A finished brake stands on the back of a small motor, and this housing closes round it. Coordinates are from the shaft's axis; heights start at the front joint.

- The brake is 25 mm across, its rearmost screw heads reach 23.4 mm, and its turning hub 26.1 mm. The rear cover closes the housing with a lip 1 mm deep and is hollowed by 1.2 mm.
- Above the brake, wires loop about 11 mm into the housing.
- Front neighbour and cover share an outline: 28 mm wide, underside at -14 mm falling 0.2 mm to the middle, roof at +30 mm on a 48 mm radius.
- Four M2.5 through bolts on a 23 mm square clamp it with 700 N each.
- Two 2 mm dowels stand 3 mm out of the front neighbour at (±8.2, -11.9).
- Both joints are sealed to IP65 with liquid sealant.
- It goes on over the finished brake, straight from behind.
- Volume: 5,000 a year.

It carries no mechanism, so I make it an open shell that slides over the brake. A die casting in A380, painted, suits the tall outline and its thin walls.

The length is 25.8 mm, which covers the screw heads and leaves room for the cover's lip. The hub's last 0.3 mm turns in the cover's hollow. Two slides form the inside from both ends and meet in the middle. Their 2° draft means walls of 1.4 mm at the joints and about 1.9 mm halfway.

The brake leaves little at the sides, so its room is bored to 25.3 mm after casting. That gives 0.15 mm of clearance and a 1.35 mm wall. The space above the brake stays open for the wires.

Each bolt runs in a boss of 2.6 mm radius round a 2.7 mm hole. A full ring there has 15.5 mm², so 700 N gives 45 MPa.

Both joint faces are machined flat for the sealant. The dowel holes are 2.03 mm and 4 mm deep, an easy fit that lines up the outlines.

CAD program (FreeCAD, mm):

```python
"""Brake housing. An open shell that goes on over the finished brake, on two dowels."""

import math
import FreeCAD as App
import Part
from FreeCAD import Vector

WIDTH, CORNER_R = 28, 2
HOLE_SQUARE = 23
BRAKE_SEAM = 67
COVER_FRONT = 92.8
STOCK = 0.3
DRAFT_IN = 2
CAST_R = 0.8
BOLT_HOLE = 2.7
HEIGHT, ROOF_R, EAVE_R, SEAM_EDGE = 44, 48, 0.8, 0.15
KEEL = 0.2  # draft of the underside from its parting line
ROOF_Y = HEIGHT - WIDTH / 2
WALL, BOSS_R = 1.4, 2.6
DOWEL_X = 8.2
DOWEL_Y = -11.9
DOWEL_LOOSE = 2.03
DOWEL_DEEP = 4
DOWEL_BOSS_R = 1.9
BRAKE_ROOM_D = 25.3
CORNERS = [(x * HOLE_SQUARE / 2, y * HOLE_SQUARE / 2) for x, y in ((1, 1), (-1, 1), (-1, -1), (1, -1))]


def lean(depth, angle):
    """How far a face with this draft moves over the depth."""
    return depth * math.tan(math.radians(angle))


def drafted(first, z0, second, z1):
    """A straight-walled solid between two outlines."""
    return Part.makeLoft([first.translated(Vector(0, 0, z0)), second.translated(Vector(0, 0, z1))], True, True)


DOWELS = [(DOWEL_X, DOWEL_Y), (-DOWEL_X, DOWEL_Y)]


def roof_at(x, inset=0):
    return ROOF_Y - ROOF_R + math.sqrt((ROOF_R - inset) ** 2 - x * x)


def housing_body(length):
    """The solid housing, with its corners and eaves rounded."""
    half = WIDTH / 2
    eave = roof_at(half)
    points = [Vector(-half, eave, 0), Vector(-half, -half, 0), Vector(0, -half - KEEL, 0),
              Vector(half, -half, 0), Vector(half, eave, 0)]
    edges = [Part.LineSegment(a, b).toShape() for a, b in zip(points, points[1:])]
    edges.append(Part.Arc(points[-1], Vector(0, ROOF_Y, 0), points[0]).toShape())
    body = Part.Face(Part.Wire(edges)).extrude(Vector(0, 0, length))
    for y, r in ((-half, CORNER_R), (eave, EAVE_R)):
        upright = [e for e in body.Edges
                   if abs(e.CenterOfMass.z - length / 2) < 0.01
                   and abs(abs(e.CenterOfMass.x) - half) < 0.01
                   and abs(e.CenterOfMass.y - y) < 0.01]
        body = body.makeFillet(r, upright)
    return body


def toward(centre, point, r):
    """The point at this radius from the centre, in the direction of another point."""
    return centre + (point - centre).normalize() * r


def arc(centre, start, end, turn=1):
    """An arc from start to end, counterclockwise if turn is 1 and clockwise if it is -1."""
    a = math.atan2(start.y - centre.y, start.x - centre.x)
    b = math.atan2(end.y - centre.y, end.x - centre.x)
    middle = a + turn * ((turn * (b - a)) % (2 * math.pi)) / 2
    r = (start - centre).Length
    return Part.Arc(start, centre + Vector(r * math.cos(middle), r * math.sin(middle), 0), end).toShape()


def room_outline(inset=0, dowels=False):
    """The inside of the brake housing, with a boss round each bolt, and round each dowel at its front."""
    # centres of the corner fillets on the right, from the floor up to the eave
    side = WIDTH / 2 - WALL - inset - CAST_R
    c = HOLE_SQUARE / 2
    boss_r = BOSS_R + inset
    reach = boss_r + CAST_R
    d = math.sqrt(reach ** 2 - (side - c) ** 2)
    low, high = Vector(c, -c, 0), Vector(c, c, 0)
    centres = [Vector(side, -c + d, 0), Vector(side, c - d, 0), Vector(side, c + d, 0),
               Vector(side, roof_at(side, WALL + inset + CAST_R), 0)]
    # what runs between them: None is straight, an arc has its centre, radius and turn
    walls = [(low, boss_r, -1), None, (high, boss_r, -1), None]
    if dowels:
        dowel = Vector(DOWEL_X, DOWEL_Y, 0)
        dowel_r = DOWEL_BOSS_R + inset
        dowel_reach = dowel_r + CAST_R
        apart = (low - dowel).Length
        u = (low - dowel).normalize()
        along = (apart ** 2 + dowel_reach ** 2 - reach ** 2) / (2 * apart)
        across = math.sqrt(dowel_reach ** 2 - along ** 2)
        centres = [Vector(DOWEL_X - math.sqrt(dowel_reach ** 2 - (DOWEL_Y + side) ** 2), -side, 0),
                   dowel + u * along + Vector(-u.y, u.x, 0) * across] + centres
        walls = [(dowel, dowel_r, -1)] + walls
    else:
        centres = [Vector(c - d, -side, 0)] + centres

    # the left is the same, back down from the roof to the floor
    roof = (Vector(0, ROOF_Y - ROOF_R, 0), ROOF_R - WALL - inset, 1)
    centres = centres + [Vector(-p.x, p.y, 0) for p in reversed(centres)]
    walls = walls + [roof] + [w and (Vector(-w[0].x, w[0].y, 0), w[1], w[2]) for w in reversed(walls)] + [None]

    count = len(centres)
    ends = []
    for i, wall in enumerate(walls):
        p, q = centres[i], centres[(i + 1) % count]
        if wall is None:
            out = (q - p).cross(Vector(0, 0, 1)).normalize() * CAST_R
            ends.append((p + out, q + out))
        else:
            ends.append((toward(wall[0], p, wall[1]), toward(wall[0], q, wall[1])))

    edges = []
    for i, wall in enumerate(walls):
        start, end = ends[i]
        if wall is None:
            edges.append(Part.LineSegment(start, end).toShape())
        else:
            edges.append(arc(wall[0], start, end, wall[2]))
        following = (i + 1) % count
        edges.append(arc(centres[following], end, ends[following][0]))
    return Part.Wire(edges)


def brake_housing_cores():
    """The front and the rear slide meet in the middle."""
    long = COVER_FRONT - BRAKE_SEAM
    waist = lean(long / 2 + STOCK, DRAFT_IN)
    return (drafted(room_outline(0, True), -STOCK, room_outline(waist, True), long / 2),
            drafted(room_outline(waist), long / 2, room_outline(), long + STOCK))


long = COVER_FRONT - BRAKE_SEAM
housing = housing_body(long)
rims = [e for e in housing.Edges if e.CenterOfMass.z < 0.01 or e.CenterOfMass.z > long - 0.01]
housing = housing.makeChamfer(SEAM_EDGE, rims)
for core in brake_housing_cores():
    housing = housing.cut(core)

# turned so that the seam of the cylinder lies in the open room under the roof
brake_room = Part.makeCylinder(BRAKE_ROOM_D / 2, long)
brake_room.rotate(Vector(0, 0, 0), Vector(0, 0, 1), 90)
housing = housing.cut(brake_room)

for x, y in CORNERS:
    housing = housing.cut(Part.makeCylinder(BOLT_HOLE / 2, long, Vector(x, y, 0)))
for x, y in DOWELS:
    housing = housing.cut(Part.makeCylinder(DOWEL_LOOSE / 2, DOWEL_DEEP, Vector(x, y, 0)))

result = housing
Part.show(result)
```
